A hand knob on a walking aid sets a spring's preload through this part, 4 mm for each turn. Take z = 0 at the face that the spring's plastic seat pushes on, with up to 370 N; the seat is 20 mm across and has a nose 7.8 mm in diameter and 5 mm long, which turns inside the part. A 5 mm guide rod follows the nose and reaches up to 9 mm past z = 0. At mid setting a fixed nut, Tr 16 × 4, stands from z = 6 to 19.5, and the knob's boss rests at z = 22.5, with four keys 2.9 mm wide and an M3 screw on the axis. The part travels 4.5 mm each way and must stop itself upward on the nut's lower face; downward, a housing rib waits 4.6 mm below z = 0. The tunnel round it is 24.3 mm wide. Yearly need: 10,000.

A thread, a flange and a deep bore on one axis make this a turned part, and free-cutting steel keeps the cycle short. It is blackened against rust.

The flange is 23 mm across, so it backs the whole spring seat and still clears the tunnel. Its thickness follows from the stop: 6 mm to the nut less 4.5 mm of travel leaves 1.5 mm. The spring pushes about 2.8 mm outside the thread's root, which bends the flange by 370 × 2.8 / (2π × 5.7 × 1.5² / 6) = 77 MPa, low for this steel.

A bore of 8 mm, 13 mm deep, takes the seat's nose and leaves 4 mm beyond the guide rod. The wall under the thread is then 1.7 mm, and its ring of 52 mm² carries 370 / 52 = 7 MPa. A relief next to the flange lets the threading tool run out. The far end has two crossed slots, 3 mm wide and 2.5 deep, for the knob's keys, and an M3 hole.

CAD program (build123d, mm):

```python
"""Adjusting screw."""

import math
from build123d import *

BASE = (Align.CENTER, Align.CENTER, Align.MIN)
TOP = (Align.CENTER, Align.CENTER, Align.MAX)
POD_ROWS = [(0, 37, 17, 2.6, 0), (10, 38, 17, 2.6, 0), (20, 38, 17, 2.6, 0.3), (33, 37, 17, 2.5, 1.2), (45, 35.5, 16.5, 2.4, 2.2), (53, 33, 16.5, 2.3, 2.6), (59, 28, 16, 2.1, 2.2),
            (64, 22, 16, 2, 1), (68, 17.5, 16, 2, 0), (74, 16, 15.5, 2, 0), (81, 15, 15, 2, 0), (96.5, 14.8, 14.8, 2, 0)]
NECK_TOP = POD_ROWS[-1][0]
CAM_BASE = 14
ROLLER_D = 13
FORK_CROWN = 7
FORK_T = 3
SPRING_FREE = 49.8
PRELOAD = 5.8
SEAT_T = 2
THREAD_D, LEAD, THREAD_TIP, THREAD_DEPTH, THREAD_ENTRY = 16, 4, 1.45, 2.25, 1.3  # Tr 16 x 4; its end at the relief is chamfered to the root
FLANGE_D, FLANGE_T, RELIEF, SCREW_BORE, DRIVE_SLOT = 23, 1.5, 3.2, (8, 13), (3, 2.5)  # bore and slots: size, depth
KNOB_TRAVEL = 4.5
ROLLER_X = CAM_BASE + ROLLER_D / 2
SPRING_FOOT = ROLLER_X + FORK_CROWN + FORK_T
SPRING_TOP = SPRING_FOOT + SPRING_FREE - PRELOAD
SCREW_FOOT = SPRING_TOP + SEAT_T
KNOB_CEILING = NECK_TOP + KNOB_TRAVEL + 0.5
KNOB_BOSS = (11.4, 2.5)


def tan(a):
    return math.tan(math.radians(a))


def turned(*outline):
    """A half section of (radius, z), revolved about z."""
    with BuildPart() as part:
        with BuildSketch(Plane.XZ):
            Polygon(*outline, align=None)
        revolve(axis=Axis.Z)
    return part.part


def thread_grooves(root, mouth, z, turns):
    """Turns of a right-hand trapezoidal groove from radius root to mouth; its middle passes +x at z."""
    wide = THREAD_TIP / 2 + abs(mouth - root) * tan(15)
    section = Face(Wire.make_polygon([(root, 0, -THREAD_TIP / 2), (mouth, 0, -wide), (mouth, 0, wide), (root, 0, THREAD_TIP / 2)]))
    one = Solid.sweep(section, Wire([Edge.make_helix(LEAD, LEAD, root)]), is_frenet=True)
    return [Pos(0, 0, z + k * LEAD) * one for k in range(turns)]


def screw_outline():
    r, root, length = THREAD_D / 2, THREAD_D / 2 - THREAD_DEPTH - 0.05, KNOB_CEILING - KNOB_BOSS[1] - SCREW_FOOT
    return [(r - 1.5, length), (r, length - 1.5), (r, FLANGE_T + RELIEF + THREAD_ENTRY), (root, FLANGE_T + RELIEF), (root, FLANGE_T), (FLANGE_D / 2, FLANGE_T), (FLANGE_D / 2, 0)]


outline = screw_outline()
with BuildPart() as screw:
    add(turned((0, outline[0][1]), *outline[:4], (outline[3][0], 0), (0, 0)))
    for groove in thread_grooves(THREAD_D / 2 - THREAD_DEPTH, THREAD_D / 2 + 0.3, 0, 7):
        add(groove, mode=Mode.SUBTRACT)
    Cylinder(FLANGE_D / 2, FLANGE_T, align=BASE)
    bore, deep = SCREW_BORE[0] / 2, SCREW_BORE[1]
    add(turned((0, 0), (bore, 0), (bore, deep), (0, deep + bore / tan(70))), mode=Mode.SUBTRACT)
    with Locations((0, 0, outline[0][1])):
        Cylinder(1.5, outline[0][1], align=TOP, mode=Mode.SUBTRACT)  # M3
        for angle in (0, 90):  # slots for the knob's keys
            Box(FLANGE_D, *DRIVE_SLOT, rotation=(0, 0, angle), align=TOP, mode=Mode.SUBTRACT)

result = screw.part
```
